The 36 blades of a fan wheel are carried by a disc at the motor's end. At the inlet's end this part ties them together.

Datum: wheel axis, and the blades' free ends.
- Blades are steel, 0.8 mm thick, at 10° pitch. Each starts radially at a radius of 75 mm and follows an arc of 14.4 mm mean radius through 75°, ending at a radius of 90 mm.
- They are to be welded at their ends, from outside, and nothing may stand past the ends.
- A fixed inlet cone has its 140 mm throat level with the blades' ends and widens at 45° away from the wheel. Keep at least 1.5 mm from it.
- The finished wheel must pass a 188 mm hole.
- Speed 2770 rpm. Each blade weighs 9.5 g, with its middle at a radius of 83 mm, and half its pull comes on this part.
- Air that has passed only a G4 prefilter, 10 to 35 °C.
- Yearly need: 600.

The ring holds the blades' free ends against 2770 rpm. It is a flat 1.2 mm ring of DC01, the blades' own kind of metal, and is plated with the welded wheel. At 600 a year the laser cuts its 36 curved slots without a punching tool.

The slots follow the blade with 0.2 mm to spare all round. The blades pass through, end flush with the outer face and are welded there.

The 184 mm outside leaves 2 mm all round in the 188 mm hole. The 145 mm bore stays 1.8 mm from the inlet cone. Between them, each slot keeps 2.3 mm of metal at its inner end and 1.8 mm at its outer.

Half of each blade's 66 N pulls on the ring, which makes 36 x 33 / 2π = 190 N of hoop tension. Its own mass adds about 100 N. If only the metal at the slots' ends carried this, it would see 290 / (4.1 x 1.2) = 59 MPa, which DC01 bears easily.

The model, in build123d:

```python
"""Wheel ring. The wheel's axis is z; the blades' free ends lie level with the top face, z = PLATE, and the motor is below."""

import math
from build123d import *

PLATE = 1.2
SEAM = 0.2  # gap at a welded edge
WHEEL_D = 184
WHEEL_EYE = 145
BLADES, BLADE_ROOT, BLADE_R, BLADE_ARC, BLADE_T = 36, 75, 14, 75, 0.8
CUT = Mode.SUBTRACT
BOTH = (-1, 1)


def blade_section(play=0):
    """A forward-curved blade: it leaves its root, the origin, along +x and curls toward +y."""
    mean = BLADE_R + BLADE_T / 2
    over = math.degrees(play / mean)
    with BuildSketch() as section:
        with BuildLine():
            arcs = [CenterArc((0, mean), mean + s * (BLADE_T / 2 + play), -90 - over, BLADE_ARC + 2 * over) for s in BOTH]
            for end in (0, 1):
                Line(arcs[0] @ end, arcs[1] @ end)
        make_face()
    return section.sketch


bore = WHEEL_EYE

slot = blade_section(SEAM)
with BuildPart() as disc:
    with BuildSketch():
        Circle(WHEEL_D / 2)
        Circle(bore / 2, mode=CUT)
        with PolarLocations(BLADE_ROOT, BLADES):
            add(slot, mode=CUT)
    extrude(amount=PLATE)

result = disc.part
```
